Design the eye by which a lifting arm's link pivots in its head. The link, a 60 mm square steel tube, joins it at mid-length, square to the pin.

What it meets:
- A 40 mm pin, fixed in head plates whose inner faces are 254 mm apart
- At each end a needle bearing 40 × 50 × 30 mm, a sealing ring 40 × 50 × 4 mm outside it, and a thrust washer 42 × 66 × 1.5 mm that runs on the head plate
- 1 mm of end play in all
- An M6 grease nipple at mid-length that feeds both bearings

What it carries:
- Up to 46 kN from the link, square to the pin
- With the load to one side, 1.6 kN m that tries to tip the eye on its pin
- Slow swinging through 60 degrees, indoors, in coolant mist

120 a year are needed.

The tipping moment settles the length: the further apart the bearings, the less each one carries. The boss fills the head at 252 mm. With each washer standing 0.5 mm proud, 1 mm of play remains. The bearings' centres are then 212 mm apart, and 1.6 kN m adds 7.5 kN to each.

I turn it from heavy S355 tube, which welds well to the link. The outside is 70 mm, enough to hold a 66.2 mm recess, 1 mm deep, for the washer. Behind it a 49.97 mm seat grips bearing and seal, and ends at a shoulder 35 mm in. The seats are finished after welding, which would pull them out of line.

Between the seats the bore is 44 mm, which clears the pin and holds grease. There the link's 46 kN bends the boss with about 2.1 kN m, or 74 MPa. One drilled hole at mid-length takes the nipple.

CAD program (build123d, mm):

```python
"""Root boss."""

import math
from build123d import *

LEAD_IN = 0.8
PRESS = 0.03  # interference of a bearing ring, bush or key in its seat
END_PLAY = 1  # of a boss or eye between folded or welded plates, and of a pin between its caps
HEAD_W = 270
HEAD_T = 8
HEAD_INSIDE = HEAD_W - 2 * HEAD_T
NEEDLE = (30, 40, 30)
NEEDLE_SEAL = (30, 40, 4)
THRUST = (32, 54, 1.5)
THRUST_SEAT = (0.2, 1)
NEEDLE_FLOOR = THRUST_SEAT[1] + NEEDLE_SEAL[2] + NEEDLE[2]
ROOT_BOSS_D = 70
ROOT_BOSS_WAY = 44
ROOT_NEEDLE = (40, 50, 30)
ROOT_THRUST = (42, 66, 1.5)
BLOCK_W = 110
DOWN = (Align.CENTER, Align.CENTER, Align.MAX)
Y = Vector(0, 1, 0)
Z = Vector(0, 0, 1)


def at(point, z=Z, x=None):
    """A place whose z axis looks along z."""
    return Location(Plane(point, x_dir=x, z_dir=z))


def drill(d, depth):
    Cylinder(d / 2, depth, align=DOWN, mode=Mode.SUBTRACT)


def half_section(start, outside, inside=None, lead_in=LEAD_IN):
    """The section of a turned piece. outside and inside list (diameter, z where it ends) from start upward. Corners that stand out get a lead-in, except beside a groove."""
    def flank(rows):
        ends = [start, *(z for _, z in rows)]
        return [(d / 2, z) for k, (d, _) in enumerate(rows) for z in ends[k:k + 2]]

    points = flank(outside) + flank(inside or [(0, outside[-1][1])])[::-1]
    grooves = [z for a, b, c in zip(outside, outside[1:], outside[2:]) if b[0] < min(a[0], c[0]) for z in (a[1], b[1])]
    proud = [b for a, b, c in zip(points[-1:] + points, points, points[1:] + points[:1])
             if b[0] and b[1] not in grooves and (b[0] - a[0]) * (c[1] - b[1]) > (b[1] - a[1]) * (c[0] - b[0])]
    with BuildSketch(Plane.XZ) as section:
        Polygon(*points, align=None)
        chamfer([v for v in section.vertices() if any(math.dist((v.X, v.Y), p) < 0.001 for p in proud)], lead_in)
    return section.sketch


def seat_of(bearing):
    """The bore and the width of its seat in the housing."""
    return bearing[1] - PRESS, bearing[2]


ROOT_BOSS_L, TIP_BOSS_L = (inside - 2 * (THRUST[2] - THRUST_SEAT[1]) - END_PLAY for inside in (HEAD_INSIDE, BLOCK_W))


def boss_nipple(d):
    return at((0, d / 2, 0), Y)


length = ROOT_BOSS_L
d = ROOT_BOSS_D
way = ROOT_BOSS_WAY
needle = ROOT_NEEDLE
washer = ROOT_THRUST

seat, half = seat_of(needle)[0], length / 2
recess, sunk = washer[1] + THRUST_SEAT[0], THRUST_SEAT[1]
with BuildPart() as eye:
    revolve(half_section(-half, [(d, half)], [(recess, sunk - half), (seat, NEEDLE_FLOOR - half), (way, half - NEEDLE_FLOOR), (seat, half - sunk), (recess, half)], lead_in=0.5), Axis.Z)
    with Locations(boss_nipple(d)):
        drill(6, (d - way) / 2 + 1)

result = eye.part
```
